Spraying drones tip over and brush branches, and the motor at each arm's end gets hit first. This part shields the motor's mount from below and from the side.

The datum is where the rotor's axis crosses that of the 45 mm arm tube, with x outboard and z up the rotor's axis, which is rolled 4° about the tube. The motor's bell is 138 mm across and starts at z = 33. The mount's ribs end at z = 12, with M4 threads at x = −26 and 12, y = ±34. Tube clamps at x = −118 and 32 hang down to z = −26. The mount is 76 mm wide and runs from x = −126 to 40. On it, from x = −135 to −79, sits a speed controller 98 mm wide, whose sides reach down to z = 16. On two of the four arms a spray unit hangs from the same threads and needs a flat seat at z = −35. There a 12 mm hose and a thin lead come down at x = 49, y = 0. Rain and wash water must drain. 1,600 a year.

What protects here is thickness that crushes and springs back, at little mass. I mould the guard as a shell of expanded polypropylene beads, which doesn't soak up water.

Its rim bulges to a radius of 77 mm, 8 mm beyond the bell, so the ground, or a branch from below, meets foam before the bell. From z = 33 up the bell stands bare, and a branch at that height can still hit it. The rim is about 20 mm thick and the floor 19 mm, but thinner under the tube, down to 5.5 mm in the tail. The top stops at z = 31, 2 mm under the turning bell. A tail covers the tube and its inner clamp to x = −144.

Four bosses inside bear on the mount's ribs. Their holes take 8 mm spacer tubes, so the spray unit's weight and the screws' pull bypass the foam. A hole of about 20 mm at x = 49 passes hose and lead and drains the shell, but not all of it. The pocket under the inner clamp lies 4 mm below the tube's channel and would keep about 2 ml; the floor, rolled with the motor, would keep about 1.5 ml on its low side. So three more holes of 8 mm are moulded through the floor: one at x = −118, y = 0 for the pocket, and two at x = −16, y = ±49, because the low side is the left on two arms and the right on the others. In the clamps' pockets a film up to 0.6 mm deep stays, under 0.1 ml in all.

The part in build123d (millimetres):

```python
"""Motor bumper. A shell of expanded polypropylene under the mount."""

import math
from collections import namedtuple
from build123d import *

SIDES = (1, -1)  # left, right
MOUNT_TOP = 31
MOUNT_RIB = (33, 12)
SADDLES = (-118, 32)
SADDLE_W = 16
BUMPER_SCREWS, BUMPER_FLOOR, BUMPER_PARTING, BUMPER_TAIL = [(x, y) for x in (-26, 12) for y in (-34, 34)], -35, -8, -144
SCALLOPS, SCALLOP_R, SCALLOP_TOP, TAIL_NOTCH = [side * turn for side in SIDES for turn in (36, 72, 108)], 54, -29, (-100, -62)
PITCH = {3: 0.5, 4: 0.7, 5: 0.8, 6: 1, 8: 1.25, 10: 1.5, 14: 1.5, 16: 2, 33: 2}
UP = Vector(0, 0, 1)
DOWN = Vector(0, 0, -1)
Bore = namedtuple("Bore", "at along d depth kind", defaults=("through",))


def sin(angle):
    return math.sin(math.radians(angle))


def cos(angle):
    return math.cos(math.radians(angle))


def tan(angle):
    return math.tan(math.radians(angle))


def rounded(points, closed=True):
    """Lines through the points, with an arc at each point that has a radius as its third number."""
    spots, corners = [Vector(*p[:2]) for p in points], []
    for k, p in enumerate(points):
        here = spots[k]
        if len(p) < 3:
            corners.append([here])
            continue
        back, on = (spots[k - 1] - here).normalized(), (spots[(k + 1) % len(spots)] - here).normalized()
        half = back.get_angle(on) / 2
        run = p[2] / tan(half)
        corners.append([here + back * run, here + (back + on).normalized() * (p[2] / sin(half) - p[2]), here + on * run])
    edges = []
    for corner, following in zip(corners, corners[1:] + [corners[0] if closed else None]):
        if len(corner) == 3:
            edges.append(Edge.make_three_point_arc(*corner))
        if following and (following[0] - corner[-1]).length > 1e-6:
            edges.append(Edge.make_line(corner[-1], following[0]))
    return Wire(edges)


def outline(points, plane=Plane.XY):
    anticlockwise = sum(a[0] * b[1] - a[1] * b[0] for a, b in zip(points, [*points[1:], points[0]])) > 0
    with BuildSketch(plane) as sketch:
        add(Face(rounded(points if anticlockwise else points[::-1])))
    return sketch.sketch


def oblong(x0, x1, y0, y1, r=0):
    return [(x, y, r) if r else (x, y) for x, y in ((x0, y0), (x1, y0), (x1, y1), (x0, y1))]


def both_sides(half):
    """A whole outline from the half that has positive first numbers."""
    return [*half, *[(-p[0], *p[1:]) for p in half[::-1] if p[0]]]


def prism(points, start, end, plane=Plane.XY, taper=0, mode=Mode.ADD):
    """Extrudes an outline between two offsets of a plane."""
    return extrude(outline(points, plane.offset(start)), abs(end - start), dir=plane.z_dir * (end - start), taper=taper, mode=mode)


def turned(profile, at=Plane.XY, mode=Mode.ADD):
    """Revolves (radius, height) points about a plane's normal."""
    return revolve(outline(profile, Plane(at.origin, at.x_dir, -at.y_dir)), Axis(at.origin, at.z_dir), mode=mode)


def rod(at, along, d, length, end_d=None):
    place = Plane(Vector(at), z_dir=along)
    return Solid.make_cone(d / 2, end_d / 2, length, place) if end_d is not None else Solid.make_cylinder(d / 2, length, place)


def drill(bores, points=True, point=140):
    """Cuts a table of holes. A blind thread's core runs three pitches further, and ends in the drill's point."""
    for hole in bores:
        r, end = hole.d / 2, hole.depth
        profile = [(0, -0.5), (r, -0.5), (r, end)]
        if hole.kind == "lead":
            profile[1] = (r + end + 0.5, -0.5)
        if points and hole.kind in ("tap", "blind", "blind ream"):
            if hole.kind == "tap":
                r, end = r - PITCH[hole.d] / 2, end + 3 * PITCH[hole.d]
            if hole.kind == "blind ream":
                r, end = r - 0.1, end + 0.5
            profile += [(r, hole.depth), (r, end)] * (hole.kind != "blind")
            end += r / tan(point / 2)
        turned([*profile, (0, end)], Plane(Vector(hole.at), z_dir=hole.along), Mode.SUBTRACT)


def facets(planes, inside, inset=0.0):
    """A convex body that is the same on both sides: each plane is three points of a facet on its left."""
    body = Solid.make_box(1400, 1400, 1400, Plane(Vector(inside) - (700, 700, 700)))
    for points in planes:
        for side in SIDES:
            a, b, c = (Vector(x, side * y, z) for x, y, z in points)
            normal = (b - a).cross(c - a).normalized()
            normal *= math.copysign(1, normal.dot(a - Vector(inside)))
            if side == 1 or abs(normal.Y) > 1e-9:
                body = body.split(Plane(a - normal * inset, z_dir=normal), Keep.BOTTOM)
    return body


def across(a, b):
    """The facet through two (x, z) points that runs square across the arm."""
    return (a[0], 0, a[1]), (b[0], 0, b[1]), (a[0], 1, a[1])


def along(a, b):
    """The facet through two (y, z) points that runs along the arm."""
    return (0, *a), (0, *b), (1, *a)


BUMPER_BORES = [Bore((67 * cos(a), 67 * sin(a), 18), (-cos(a), -sin(a), 0), 9, 12) for a in (-20, 20)]


def bumper_envelope():
    with BuildPart() as skin:
        turned([(0, BUMPER_FLOOR), (47, BUMPER_FLOOR, 6), (68, -22, 3), (70, -18, 2), (76, -15, 4), (77, BUMPER_PARTING), (76, -3, 4), (68, 2, 4), (65, MOUNT_TOP, 2), (0, MOUNT_TOP)])
        add(facets([along((47, BUMPER_PARTING), (46, 14)), along((47, BUMPER_PARTING), (46, -17)), along((46, -17), (29, -33)), along((0, -33), (1, -33)), along((0, 14), (1, 14)),
                    across((BUMPER_TAIL, BUMPER_PARTING), (BUMPER_TAIL + 1, 14)), across((BUMPER_TAIL, BUMPER_PARTING), (BUMPER_TAIL + 12, -33)), across((-20, 0), (-20, 1))], (-100, 0, 0)))
        for turn in SCALLOPS:
            add(rod((SCALLOP_R * cos(turn), SCALLOP_R * sin(turn), SCALLOP_TOP), DOWN, 18, 7, 24), mode=Mode.SUBTRACT)
        rear, front = TAIL_NOTCH
        prism([(rear - 2, BUMPER_FLOOR), (rear, SCALLOP_TOP, 2), (front - 4, SCALLOP_TOP, 2), (front, BUMPER_FLOOR)], -50, 50, Plane.XZ, mode=Mode.SUBTRACT)
    return skin.part


def bumper_room():
    with BuildPart() as room:
        turned([(0, -16), (57, -16, 4), (59, 40), (0, 40)])
        prism(oblong(SADDLES[0] - 13, -20, -41, 41, 5), 40, -15.5, taper=2)
        prism([(-26, 40), (-23.5, -23.5, 22), (23.5, -23.5, 22), (26, 40)], BUMPER_TAIL - 5, 30, Plane.YZ)
        for x in SADDLES:
            prism(both_sides([(0, -27.5), (12, -27.5), (26, -17), (28, -10), (0, -10)]), x - SADDLE_W / 2 - 2, x + SADDLE_W / 2 + 2, Plane.YZ)
        for x, y in BUMPER_SCREWS:  # bosses that bear on the mount's ribs
            turned([(0, -20), (9.5, -20), (8.5, MOUNT_RIB[1]), (0, MOUNT_RIB[1])], Plane((x, y, 0)), Mode.SUBTRACT)
            add(rod((x, y, BUMPER_FLOOR), UP, 7.7, MOUNT_RIB[1] - BUMPER_FLOOR, 8.6))
        add(rod((49, 0, BUMPER_FLOOR), UP, 19, 22, 21.6))  # drain; on the two arms with a spray unit its hose and lead leave here
        for x, y in ((SADDLES[0], 0), (-16, -49), (-16, 49)):  # drains for the inner clamp's pocket, and for whichever side of the floor is low
            add(rod((x, y, BUMPER_FLOOR), UP, 8, 22, 9))
    return room.part


drilled = True

with BuildPart() as bumper:
    add(bumper_envelope())
    add(bumper_room(), mode=Mode.SUBTRACT)
    if drilled:
        drill(BUMPER_BORES)

result = bumper.part
```
